Around a rotary feedthrough's body sits a ring that clamps the main bearing, shields the gear teeth and carries the drive. Heights are from the chamber face; x and y from the rotor's axis.
- Body, 304L: 189.9 mm outside, top at 32.85 mm, 12 M3 threads on 183 mm.
- Bearing outer race: 176 mm outside, top at 33 mm. The rotor turns inside it, 171.4 mm across.
- Wheel teeth: 205.7 mm across, from 36.5 mm up.
- Pump tubes reach 15.5 mm up; their flanges start at 119.5 mm radius.
- Drive bracket: against the underside at 17 mm, four M4 screws at 99.5 mm radius, 11° apart from -72°. At stall it brings 1.3 kN.
- Worm and housing need an opening from x = -29 to 69 mm, on the -y side.
- Vernier block: two M4 side screws, 25 mm up, y = ±12 mm. Its plate lies at 52 mm.
- 150 °C bake; 60 a year.

In the bake an aluminium ring would outgrow the steel body by about 190 x 130 x 7e-6 = 0.17 mm and drag its screws sideways. So the guard is 304L like the body, turned, then drilled and milled.

A 3 mm lip reaches in to 172 mm diameter and presses on the race, 0.15 mm above the body's top. The M3 screws' force therefore goes into the race first. The lip clears the rotor by 0.3 mm.

Below the lip, a skirt 13 mm thick fits over the body. It gives the bracket's M4 screws 12 mm of thread and stops 1.5 mm above the pump tubes.

Above the lip only a shield is needed: a 2 mm wall, 216 mm outside, about 3 mm from the teeth. Its top at 52 mm is level with the vernier plate's underside. The opening for worm and housing is milled, with 6.5 mm radii in two inner corners. The housing fills it only from x = 26 mm on; the other 55 mm leave the turning worm and its mesh bare, and at stall they can crush a finger with over 1 kN. A turned ring can't reach round the worm, so two sheet parts must close the rest, and the drive must not run without them.

The housing's designer is asked for a cover over the worm's front, top and free end, 2 mm clear of it, held by two M3 screws on the housing's top so that it swings out with the worm. Its top, 60 mm up, reaches in over the wheel's teeth to y = -87 mm, so that a fingertip in the 6 mm gap above the scale stops short of the worm. Its front and end go down to 26 mm, 1 mm above the port flange. The end stops 0.5 mm outside the guard's wall, so the guard's opening suits it. From 55 mm up, 1 mm above the scale, the end runs on over the wall to y = -87 mm: the 8 mm gap there would otherwise let a fingertip reach the worm's thread, less than 10 mm away.

Fingers also reach the worm from below, through the 24 mm between the body and the port flanges. So the bracket's designer is asked for a tray of 1 mm stainless sheet, from the guard out to the cover's front. Held by two M3 screws on the bracket's top at x = 21 mm, beside the housing, it lies 1.5 mm above the pump tubes and 8 mm below the worm, is cut out round the port flange, and stays put when the worm swings out. Its edges along the guard, the front and the free end are folded up to 25 mm: they stiffen it, and leave 1 mm under the cover. It goes in from above, after the bracket and before the housing. Neither the cover nor the tray is drawn yet.

The model, in CadQuery:

```python
"""Guard. Guards the wheel's teeth; its inner lip clamps the bearing's outer race. It is of the body's steel, and grows with it in the bake. z = 0 is its underside, 17 mm above the chamber face."""

import math

import cadquery as cq

PITCH = {2: 0.4, 2.5: 0.45, 3: 0.5, 4: 0.7, 6: 1, 8: 1.25}
CORE = {2: 1.6, 2.5: 2.05, 3: 2.5, 4: 3.3, 6: 5, 8: 6.8}
CLEAR = {2: 2.4, 2.5: 2.9, 3: 3.4, 4: 4.5}
SINK = 2.24  # ISO 10642 head over thread diameter
RING_Z = 17
RACE_Z = 25
SCALE_Z = 52
RACE_D = 176
RACE_W = 8
RACE_SEAT = 2
RACE_TOP = RACE_Z + RACE_W
LEDGE_D = RACE_D - 2 * RACE_SEAT
BODY_D = 190
RING_D = 216
RING_WALL = 2
RING_LIP = 3
BLOCK_YS = (-12, 12)
BLOCK_Z = 25
HOUSING_FRONT = -138
GAP_X, GAP_Y, GAP_BACK, GAP_R = -29, -98, -83, 104  # the guard's opening for worm and housing
GAP_FILLET = 6.5
LUG_X = 76
FACE_TAP = 12
RING_SCREWS = (91.5, 15, 360, 12)  # radius, first angle, range, count
BRACKET_SCREWS = (99.5, -72, 11, 4)  # radius, first angle, step, count


def ring_opening(height):
    # centre of the fillet between the back edge and the arc
    fillet_y = GAP_BACK - GAP_FILLET
    fillet_x = math.sqrt((GAP_R + GAP_FILLET) ** 2 - fillet_y**2)
    k = GAP_R / (GAP_R + GAP_FILLET)
    mid_y = (GAP_BACK + GAP_Y) / 2
    return (
        cq.Workplane("XY")
        .moveTo(GAP_X, HOUSING_FRONT)
        .lineTo(LUG_X, HOUSING_FRONT)
        .lineTo(LUG_X, GAP_BACK)
        .lineTo(fillet_x, GAP_BACK)
        .tangentArcPoint((k * fillet_x, k * fillet_y), relative=False)
        .threePointArc(
            (math.sqrt(GAP_R**2 - mid_y**2), mid_y),
            (math.sqrt(GAP_R**2 - GAP_Y**2), GAP_Y),
        )
        .lineTo(GAP_X + GAP_FILLET, GAP_Y)
        .tangentArcPoint((GAP_X, GAP_Y - GAP_FILLET), relative=False)
        .close()
        .extrude(height)
    )


r, lip, top = RING_D / 2, RACE_TOP - RING_Z, SCALE_Z - RING_Z
guard = (
    cq.Workplane("XZ")
    .polyline([
        (BODY_D / 2, 0), (r, 0), (r, top), (r - RING_WALL, top), (r - RING_WALL, lip + RING_LIP),
        (LEDGE_D / 2, lip + RING_LIP), (LEDGE_D / 2, lip), (BODY_D / 2, lip),
    ])
    .close()
    .revolve(360, (0, 0, 0), (0, 1, 0))
    .cut(ring_opening(top))
)
guard = (
    guard.copyWorkplane(cq.Workplane("XY", origin=(0, 0, lip + RING_LIP)))
    .polarArray(*RING_SCREWS)
    .cskHole(CLEAR[3], SINK * 3, 90, depth=RING_LIP)
)
# Blind threads; the core hole goes three pitches deeper.
for d, depth in ((4, FACE_TAP), (CORE[4], FACE_TAP + 3 * PITCH[4])):
    guard = (
        guard.copyWorkplane(cq.Workplane("XY"))
        .polarArray(*BRACKET_SCREWS, fill=False)
        .circle(d / 2)
        .cutBlind(depth)
    )
guard = (
    guard.copyWorkplane(cq.Workplane("YZ", origin=(r, 0, 0)))
    .pushPoints([(y, BLOCK_Z - RING_Z) for y in BLOCK_YS])
    .hole(4, 15)
)

result = guard
```
